Before a shear cuts, hydraulic plungers press the plate down, and this one slides 40 mm in a honed 45 mm bore that is closed 113 mm above its open lower end (z = 0). At rest its lower face is at z = -44 and carries a nylon cup with a 59.9 mm bore, 20 mm deep, held by a central M6 screw; a 4 mm buffer ring, 43 mm inside, cushions the return against the bore's end, and a 45 × 38 × 6 piston seal holds oil at up to 210 bar. A tension spring of 10 mm wire, 65 mm inside as wound, 66 mm when fitted and with a pitch of 12 mm, surrounds the bore's housing, starts at z = -18 and pulls the plunger up with 460 to 2200 N; each machine has twelve, so 720 are made a year.

At 210 bar the plunger pushes with 21 × 1590 = 33 kN. Even at the seal groove, 38 mm across, that is only 29 MPa, so plain C45 is ample. Every main surface is round, so it is turned from bar and the shank is ground.

The shank is 44.95 mm in diameter and reaches 154 mm above the lower face, which leaves 3 mm under the bore's roof at rest. The seal sits near the top, so about 45 mm of shank still guides below it at full stroke.

The lowest 20 mm is a 60 mm spigot, tight in the nylon cup, with an M6 thread for its screw. Above it stands a 73 mm collar with a spiral groove of 12 mm pitch. The spring screws onto this and needs no hooks. The groove's root is 66.1 mm, 1.1 mm over the coils' free inside, so they grip it and shocks don't unscrew them. A shallow groove over the collar lets the buffer snap in.

CAD program (build123d, mm):

```python
"""Hold down plunger. The spring's bottom coils are screwed onto the collar; the pad is pressed on below it.

Here z = 0 is the plunger's lower face, which at rest lies at the brief's z = -44.
"""

import math
from build123d import *

RIGHT = (1, 0, 0)
REAR = (0, 1, 0)
UP = (0, 0, 1)
ORIGIN = (0, 0, 0)
CUT = Mode.SUBTRACT
WORK_Z = 780  # top of the lower blade
BAR_Z = (1000, 1070)
HOLD_STROKE = 40
HOLD_BORE = 45
HOLD_BODY_L = 128
HOLD_FOOT_H = 28
HOLD_PLUNGER_L = 154
HOLD_SEAL_Z = 134
HOLD_SPIGOT = 60
HOLD_PAD_T = 8
HOLD_BUFFER_T = 4
HOLD_SPRING_D = 86
HOLD_WIRE = 10
HOLD_PITCH = 12
COLLAR_D, COLLAR_L, COIL_GROOVE = 73, 20, (6, 60)  # the spring's ends screw onto collars: the groove's floor and angle
METRIC = {3: (0.5, 5.5, 2.5, 5.5, 2.4), 4: (0.7, 7, 3, 7, 3.2), 5: (0.8, 8.5, 4, 8, 4.7), 6: (1, 10, 5, 10, 5.2), 8: (1.25, 13, 6, 13, 6.8), 10: (1.5, 16, 8, 16, 8.4),
          12: (1.75, 18, 10, 18, 10.8), 16: (2, 24, 14, 24, 14.8), 20: (2.5, 30, 17, 30, 18), 24: (3, 36, 19, 36, 21.5), 30: (3.5, 45, 22, 46, 25.6)}


def aim(at, way, across=None):
    """The place at a point whose z runs along way."""
    return Plane(at, across or (REAR if way[0] else RIGHT), way).location


def rise(run, angle):
    return run * math.tan(math.radians(angle))


def outline(points):
    """A polygon; a third number rounds that corner."""
    if sum(a[0] * b[1] - b[0] * a[1] for a, b in zip(points, points[1:] + points[:1])) < 0:
        points = points[::-1]
    with BuildSketch() as sketch:
        Polygon(*[p[:2] for p in points], align=None)
        for u, v, radius in (p for p in points if len(p) == 3):
            fillet(sketch.vertices().sort_by_distance((u, v, 0))[0], radius)
    return sketch.sketch


def turned(profile, mode=Mode.ADD):
    """Revolves a profile of (diameter, z) about z."""
    revolve(Plane.XZ * outline([(d / 2, *rest) for d, *rest in profile]), Axis.Z, mode=mode)


def rounds(points, way, diameter, length, mode=Mode.ADD):
    with Locations(*[aim(at, way) for at in points]):
        Cylinder(diameter / 2, length, align=(Align.CENTER, Align.CENTER, Align.MIN), mode=mode)


def holes(points, way, diameter, depth, counterbore=None):
    rounds(points, way, diameter, depth, CUT)
    if counterbore:
        rounds(points, way, *counterbore, CUT)


def thread_of(size):
    """Major diameter and pitch."""
    return size if isinstance(size, tuple) else (size, METRIC[size][0])


def tap_drill(size):
    diameter, pitch = thread_of(size)
    return round(diameter - pitch, 1) if diameter < 14 else round(2 * (diameter - pitch)) / 2


def tapped(points, way, size, depth):
    """Blind threads, drilled three pitches deeper."""
    diameter, pitch = thread_of(size)
    holes(points, way, tap_drill(size), depth + 3 * pitch, (diameter, depth))


def ring_groove(floor, face, start, width):
    turned([(floor, start), (face, start), (face, start + width), (floor, start + width)], CUT)


PLUNGER_Z = WORK_Z + HOLD_STROKE + HOLD_PAD_T
COIL_Z = WORK_Z + HOLD_STROKE + HOLD_FOOT_H + HOLD_WIRE / 2 + 1  # where the wire begins
PLUNGER_SHOULDER = BAR_Z[0] - HOLD_BODY_L - HOLD_BUFFER_T - PLUNGER_Z
COLLAR_ROOT = HOLD_SPRING_D - 2 * HOLD_WIRE + 0.1  # tight in the coils, so that the shock of the cut doesn't unscrew them
HOLD_SHANK = HOLD_BORE - 0.05


def helical_groove(flank, lead, starts):
    """Cuts one right-hand turn from each height in starts; flank: (radius, half the width)."""
    section = (Plane.XZ * outline(flank + [(r, -z) for r, z in flank[::-1]])).face()
    turn = Solid.sweep(section, Wire([Edge.make_helix(lead, lead, flank[0][0])]), is_frenet=True)
    for z in starts:
        with Locations((0, 0, z)):
            add(turn, mode=CUT)


def coil_groove(origin_z, collar):
    """The thread for the spring's wire, in a collar that begins at that height in its piece."""
    floor, angle = COIL_GROOVE
    first = collar - (collar + origin_z - COIL_Z) % HOLD_PITCH
    flank = [(r, floor / 2 + rise(r - COLLAR_ROOT / 2, angle / 2)) for r in (COLLAR_ROOT / 2, COLLAR_D / 2 + 0.5)]
    helical_groove(flank, HOLD_PITCH, [first + k * HOLD_PITCH for k in range(-1, 4)])


threaded = True

collar = PLUNGER_SHOULDER - COLLAR_L
with BuildPart() as plunger:
    turned([(0, 0), (HOLD_SPIGOT - 2, 0), (HOLD_SPIGOT, 2), (HOLD_SPIGOT, collar), (COLLAR_D, collar), (COLLAR_D, PLUNGER_SHOULDER),
            (HOLD_SHANK, PLUNGER_SHOULDER), (HOLD_SHANK, HOLD_PLUNGER_L - 5), (HOLD_BORE - 3, HOLD_PLUNGER_L), (0, HOLD_PLUNGER_L)])
    ring_groove(HOLD_BORE - 7, HOLD_BORE, HOLD_SEAL_Z, 6.3)
    ring_groove(HOLD_BORE - 2, HOLD_BORE, PLUNGER_SHOULDER, HOLD_BUFFER_T)  # the buffer snaps in here
    tapped([ORIGIN], UP, 6, 12)
    if threaded:
        coil_groove(PLUNGER_Z, collar)

result = plunger.part
```
